At the outer end of a robot's wheel leg, a castor turns about an upright axis. The part wanted here holds the castor's bearings and joins them to the leg, a horizontal 70 mm square steel tube whose axis meets the upright one. It takes two tapered roller bearings 35 × 62 × 18, a 45 × 62 × 7 seal below, and above them a shaft nut 8 mm high and a 62 × 7 sealing cap. Measured from the leg's axis, the castor's rotating crown begins 59 mm below, and a cover passes 58 mm above. A rut loads the bearings with a tilting moment of 600 N m. Mud and water reach it from below. 100 a year.

The leg is a steel tube, so a weldable steel housing needs no bolted joint: S355, turned from hollow bar to 95 mm outside and 107 mm long. That leaves 16.5 mm of wall round the bearings to weld to.

Two 62 mm seats flank a 55 mm bore 46 mm long, whose shoulders locate the outer rings. The bearing centres then lie 64 mm apart, and 600 N m becomes about 9.4 kN on each. The lower seat is 26 mm deep, for bearing and seal; the upper is 35 mm, for bearing, nut and cap. Both have a lead-in.

Welding would pull finished seats out of round, so they are bored afterwards, 0.03 mm under size for a press fit, and masked when the leg is coated.

The part in OpenSCAD (millimetres):

```openscad
// Head tube. z = 0 is its lower end, 57 below the leg's axis.

$fn = 180;

HEAD_D = 95;
HEAD_LENGTH = 107;
LEAD_IN = 0.5;
TIGHT = 0.03;
SEAT_D = 62 - TIGHT;  // two bearings 32007
BORE_D = 55;
BORE_Z = [26, 72];

// (radius, z) along the outside, then down the bore, with a lead-in on every edge that stands out.
module section() {
    r = HEAD_D / 2;
    seat = SEAT_D / 2;
    bore = BORE_D / 2;
    polygon([
        [r - LEAD_IN, 0],
        [r, LEAD_IN],
        [r, HEAD_LENGTH - LEAD_IN],
        [r - LEAD_IN, HEAD_LENGTH],

        [seat + LEAD_IN, HEAD_LENGTH],
        [seat, HEAD_LENGTH - LEAD_IN],
        [seat, BORE_Z[1]],
        [bore + LEAD_IN, BORE_Z[1]],
        [bore, BORE_Z[1] - LEAD_IN],
        [bore, BORE_Z[0] + LEAD_IN],
        [bore + LEAD_IN, BORE_Z[0]],
        [seat, BORE_Z[0]],
        [seat, LEAD_IN],
        [seat + LEAD_IN, 0]
    ]);
}

rotate_extrude() section();
```
